- Carries a circuit board and a control rail on the floor of a pallet shuttle, so that the board can be mounted on the bench.
- Datum: x from the machine's centre line, y from the middle of the bay.
- The floor is free from x = -400 to 257 and 51 each way in y.
- The floor has M4 threads at x = -170, 30 and 230 on y = 0, and at (-341, ±32). The first three also hold the rail, 440 long about x = 32.
- Board: 140 x 84 about x = -266, its M3 holes 130 x 74 apart. It needs 5 mm clear below.
- Light load, some vibration from the rails; 200 a year.

Board and rail sit in one line, so a single strip of 602 x 96 carries both and fits the bay with a few millimetres to spare in width.

The board stands on four M3 clinch standoffs pressed into 4.2 mm holes. They are 10 long and end flush with the underside, so the plate lies flat on the floor and the board gets 7 mm below it. Clinching needs only about 1 mm of sheet; 3 mm keeps so long a strip stiff while it is carried from the bench with the board on it. These four holes are drilled and reamed after the laser, because a burnt edge holds a press fit badly.

Five clearance holes of 4.5 mm match the floor. Three lie under the rail, whose screws pass through both, and two hold down the board's end. Galvanised steel needs no coating indoors. The corners are rounded by 4 mm.

CAD program (OpenSCAD, mm):

```openscad
// Mounting plate. The origin is the middle of its underside, at x = -46 from the machine's centre line and in the middle of the bay.
// The places listed below count y from the machine's middle, where the bay's middle lies at -436.

$fn = 96;

CLEAR_4 = 4.5;  // ISO 273 medium
BAY_Y = -436;
MOUNT_X = -46;
MOUNT_SIZE = [602, 96];
MOUNT_T = 3;
MOUNT_R = 4;
RAIL_SCREW_XS = [-170, 30, 230];
MOUNT_SCREWS = [[-341, BAY_Y - 32], [-341, BAY_Y + 32]];
BOARD_X = -266;
BOARD_SCREWS = [130, 74];
STANDOFF_D = 4.2;
SIDES = [1, -1];

function grid(across, up) = [for (x = SIDES, y = SIDES) [x * across / 2, y * up / 2]];

// Those through the mounting plate
function floor_screws() = concat([for (x = RAIL_SCREW_XS) [x, BAY_Y]], MOUNT_SCREWS);

module rounded_rectangle(size, r) {
    offset(r = r)
        square([size[0] - 2 * r, size[1] - 2 * r], center = true);
}

module plate() {
    linear_extrude(height = MOUNT_T)
        difference() {
            rounded_rectangle(MOUNT_SIZE, MOUNT_R);
            for (p = floor_screws())
                translate([p[0] - MOUNT_X, p[1] - BAY_Y])
                    circle(d = CLEAR_4);
            for (p = grid(BOARD_SCREWS[0], BOARD_SCREWS[1]))
                translate([BOARD_X - MOUNT_X + p[0], p[1]])
                    circle(d = STANDOFF_D);  // for M3 clinch standoffs
        }
}

plate();
```
